A toy car's wheel needs a centre that joins its rubber tyre to a gearmotor shaft, and a teacher must be able to push it on and pull it off by hand. Measure along the axle from the tyre's middle, outward positive, in mm. The shaft is 3.0 across and 2.5 over its flat, and ends at +4.3; the gearbox, 12 x 10, has its face at −5.0 and a bush out to −4.4. A motor clamp ends at −10.8.

The tyre grips with a band 5 wide and 25.5 in bore, which has a groove 0.9 deep and 1.8 wide at its middle; its side openings are 29 across and its sides lie at ±9.2. The shaft gives up to 73 N mm when the wheel is held, and the wheel carries up to 8 N. Indoor use; 40,000 a year.

Torque and grip are kept apart. The bore's flat carries the torque: 73 N mm over about 7.5 mm of flat gives a peak near 23 MPa, which ABS stands. Three crush ribs, 0.1 into the shaft, hold the hub on. They act only on the last 3.5 mm, so most of the push is free.

The seat is 26.4 across, 0.9 over the tyre's bore, so the rubber stays stretched. A ridge 0.9 high fits its groove and stops it walking off. At 28.2 the ridge still passes the 29 opening.

ABS is injection moulded with the parting line on that ridge, and the outside drafts away from it both ways. The face is 1.7 thick, with six 1.2 spokes behind it to tie the 7.2 boss to the rim. The boss stops at −3.8, clear of the bush by 0.6. The inner rim ends in twelve teeth, and the face has a T-shaped slot that opens into the bore and cuts one crush rib down to 0.9 long.

The model, in CadQuery:

```python
"""Hub."""

import math
import cadquery as cq

SIDES = (1, -1)  # left, right
DRAFT = 1.0
TRACK = 71.4
HUB_D, HUB_WALL, HUB_FACE, HUB_BACK = 26.4, 1.7, 5.7, -4.2  # along the axle from the tyre's middle
HUB_PANEL_D, HUB_PAD_D, HUB_RELIEF = 21.8, 7.2, 0.2
HUB_RIDGE_H, HUB_RIDGE_W = 0.9, 1.8
HUB_BOSS_D, HUB_BOSS_END, HUB_RIBS, HUB_RIB_T = 7.2, -3.8, 6, 1.2
HUB_TEETH, HUB_TOOTH_W, HUB_TOOTH_END = 12, 3.2, -8.2
SLOT_L, SLOT_W, SLOT_BAR, SLOT_DEPTH = 5.6, 1.1, 2.5, 4.0
BORE_PLAY, BORE_RIB_R, BORE_RIB_CRUSH = 0.04, 0.25, 0.1  # three crush ribs hold the hub on its shaft
BORE_RIB_L, BORE_RIB_RAMP = 3.5, 0.5  # they grip only the shaft's end, so the wheel goes on and off by hand
WHEEL_TURN = -18
MOTOR_FACE_X = 30.7
SHAFT_D, SHAFT_FLAT, SHAFT_L = 3.0, 2.5, 9.3


def slope(length, angle=DRAFT):
    return length * math.tan(math.radians(angle))


def d_section(d, flat):
    """A round with one flat toward -x."""
    return cq.Sketch().circle(d / 2).push([(-flat, 0)]).rect(d, d, mode="s").reset()


def hub_bore():
    """It takes the 3 mm D shaft of an N20 gearmotor, whose end stops on its floor. The flat lies away from the slot and carries the torque."""
    end = MOTOR_FACE_X + SHAFT_L - TRACK / 2
    bore = (
        cq.Workplane("XY", origin=(0, 0, HUB_BOSS_END))
        .placeSketch(d_section(SHAFT_D + BORE_PLAY, SHAFT_FLAT + BORE_PLAY / 2))
        .extrude(end - HUB_BOSS_END)
    )
    rib = (
        cq.Workplane("XZ")
        .polyline([(0, -BORE_RIB_RAMP), (BORE_RIB_R / 3, -BORE_RIB_RAMP), (BORE_RIB_R, 0), (BORE_RIB_R, BORE_RIB_L), (0, BORE_RIB_L)])
        .close()
        .revolve(360, (0, 0, 0), (0, 1, 0))
        .translate((SHAFT_D / 2 - BORE_RIB_CRUSH + BORE_RIB_R, 0, end - BORE_RIB_L))
    )
    for angle in (-90, 0, 90):
        bore = bore.cut(rib.rotate((0, 0, 0), (0, 0, 1), angle))
    return bore


def slot_outline(inset):
    w, bar, end = SLOT_W / 2 - inset, SLOT_BAR / 2 - inset, SLOT_L - inset
    return [(-w, -bar), (w, -bar), (w, -w), (end, -w), (end, w), (w, w), (w, bar), (-w, bar)]


def hub_slot():
    """The T in the face, which opens into the end of the bore."""
    return (
        cq.Workplane("XY", origin=(0, 0, HUB_FACE))
        .polyline(slot_outline(0))
        .close()
        .workplane(offset=-SLOT_DEPTH)
        .polyline(slot_outline(slope(SLOT_DEPTH, 0.75 * DRAFT)))
        .close()
        .loft(ruled=True)
    )


r, ridge = HUB_D / 2, HUB_RIDGE_W / 2
panel = HUB_FACE - HUB_RELIEF
inside = panel - HUB_WALL
bore, slot = hub_bore(), hub_slot()
boss, gap = HUB_BOSS_D / 2, 2 * r * math.sin(math.pi / HUB_TEETH) - HUB_TOOTH_W

notch_points = [
    (s * y, z)
    for s in SIDES
    for y, z in ((gap / 2 - 0.2, HUB_BACK), (gap / 2, HUB_TOOTH_END + 0.6), (gap / 2 + 0.7, HUB_TOOTH_END - 0.1))[::s]
]
notch = cq.Sketch().polygon(notch_points + notch_points[:1]).vertices(">Y").fillet(0.5).reset()
tooth_gap = cq.Workplane("YZ", origin=(r - 2 * HUB_WALL, 0, 0)).placeSketch(notch).extrude(3 * HUB_WALL)

section_points = [
    (0, HUB_FACE), (HUB_PAD_D / 2, HUB_FACE), (HUB_PAD_D / 2 + HUB_RELIEF, panel), (HUB_PANEL_D / 2 - HUB_RELIEF, panel), (HUB_PANEL_D / 2, HUB_FACE),
    (r - slope(HUB_FACE), HUB_FACE), (r, ridge), (r + HUB_RIDGE_H, ridge / 2), (r + HUB_RIDGE_H, -ridge / 2), (r, -ridge),
    (r + slope(HUB_TOOTH_END), HUB_TOOTH_END), (r - HUB_WALL + slope(inside - HUB_TOOTH_END), HUB_TOOTH_END), (r - HUB_WALL, inside),
    (boss, inside), (boss - slope(inside - HUB_BOSS_END), HUB_BOSS_END), (0, HUB_BOSS_END),
]
section = (
    cq.Sketch()
    .polygon(section_points + section_points[:1])
    .vertices(cq.selectors.NearestToPointSelector((r, HUB_FACE, 0)))
    .fillet(0.8)
    .reset()
    .vertices(cq.selectors.BoxSelector((boss - 1, inside - 0.01, -1), (r, inside + 0.01, 1)))
    .fillet(0.5)
    .reset()
)
hub = cq.Workplane("XZ").placeSketch(section).revolve(360, (0, 0, 0), (0, 1, 0))

# spokes behind the face
spokes = (
    cq.Workplane("XY", origin=(0, 0, inside))
    .polarArray((boss + r - HUB_WALL) / 2, 30, 360, HUB_RIBS)
    .rect(r - HUB_WALL - boss + 1, HUB_RIB_T)
    .extrude(-inside - 1, taper=DRAFT)
)
hub = hub.union(spokes)

for i in range(HUB_TEETH):
    hub = hub.cut(tooth_gap.rotate((0, 0, 0), (0, 0, 1), (180 + 360 * i) / HUB_TEETH - WHEEL_TURN))

lead_in = cq.Solid.makeCone(SHAFT_D / 2 + 0.3, SHAFT_D / 2 - 0.6, 0.6, pnt=cq.Vector(0, 0, HUB_BOSS_END))
hub = hub.cut(bore).cut(cq.Workplane(obj=lead_in)).cut(slot)

result = hub
```
